Design the plate that passes a transport vehicle's weight to one of its swivelling wheel sets: up to 573 kN, when the relief valve of its 180 mm cylinder opens at 225 bar, plus a tilting moment of 66 kN m at peak traction. From the swivel axis, it spans between two beams whose faces are 1660 mm apart, and hangs under a square of 20 mm ribs, each open for cables over its middle 400 mm, with inner faces 1040 apart, where water can collect; below, it meets a slewing ring 922 mm across with 30 M20 threads on a circle of 878, and two 80 mm stop posts centred 461 to either side and 271 back. The wheel set enters from below with a 780 mm cable pan on top, the ring must sit flat and central after the frame is welded, and 24 plates are needed a year.

The plate is S355, 1120 x 1660 x 40 mm, plasma cut and drilled. Its width leaves 20 mm outside the ribs for their welds. The 800 mm bore lets the cable pan through with 10 mm all round.

Welding would leave the ring's face uneven, so a land is milled afterwards. It is 4 mm deep and 922.2 mm across, and its step centres the ring with 0.2 mm of play. Thirty holes of 22 mm take the bolts from above.

The weight presses the ring against the plate, so the bolts only resist tilting: 4 x 66 / (30 x 0.878) = 10 kN on the worst. Round the bolt circle, weight and tilting press with 208 + 109 N/mm. The ribs pass 81 mm from it, but are open there, so it lies up to 216 mm from solid rib. The plate then bends with 317 x 216 x 6 / 40² = 257 MPa, below the 345 MPa at which S355 of this thickness yields.

Four 9 mm holes in the corners of the rib square drain it, and take the clamping screws during milling.

The part in FreeCAD (millimetres):

```python
"""Ring seat."""

import FreeCAD as App
import Part
from FreeCAD import Vector
from math import cos, radians, sin

BAY = 1850
CROSS_W = 190
BAY_CLEAR = BAY - CROSS_W
SEAT_W, SEAT_T, SEAT_BORE, LAND_DEPTH = 1120, 40, 800, 4
RING_D = 922
OUTER_PCD = 878
RING_BOLTS = 30
LAND_PLAY = 0.2
CLEAR = {3: 3.2, 4: 4.5, 5: 5.5, 6: 6.6, 8: 9, 10: 11, 12: 13.5, 16: 17.5, 20: 22}
ORIGIN = [(0, 0)]


def polar(radius, angles):
    return [(radius * cos(radians(a)), radius * sin(radians(a))) for a in angles]


def bolt_circle(d, count, first=0):
    return polar(d / 2, [first + 360 * k / count for k in range(count)])


def boss(d, z0, z1, at=ORIGIN):
    """Cylinders from z0 to z1 above a plane."""
    return [Part.makeCylinder(d / 2, z1 - z0, Vector(x, y, z0)) for x, y in at]


def bore(shape, d, z0, z1, at=ORIGIN):
    return shape.cut(boss(d, z0, z1, at))


def block(length, width, z0, z1):
    return Part.makeBox(length, width, z1 - z0, Vector(-length / 2, -width / 2, z0))


SEAT_LAND_D = RING_D + LAND_PLAY
SEAT_DRAINS = [(x, y) for x in (-480, 480) for y in (-480, 480)]  # they also take the clamping screws on the gantry mill

part = block(SEAT_W, BAY_CLEAR, 0, SEAT_T)
part = bore(part, SEAT_BORE, 0, SEAT_T)
part = bore(part, SEAT_LAND_D, 0, LAND_DEPTH)  # the milled land
part = bore(part, CLEAR[20], 0, SEAT_T, bolt_circle(OUTER_PCD, RING_BOLTS))
part = bore(part, CLEAR[8], 0, SEAT_T, SEAT_DRAINS)

result = part
Part.show(result)
```
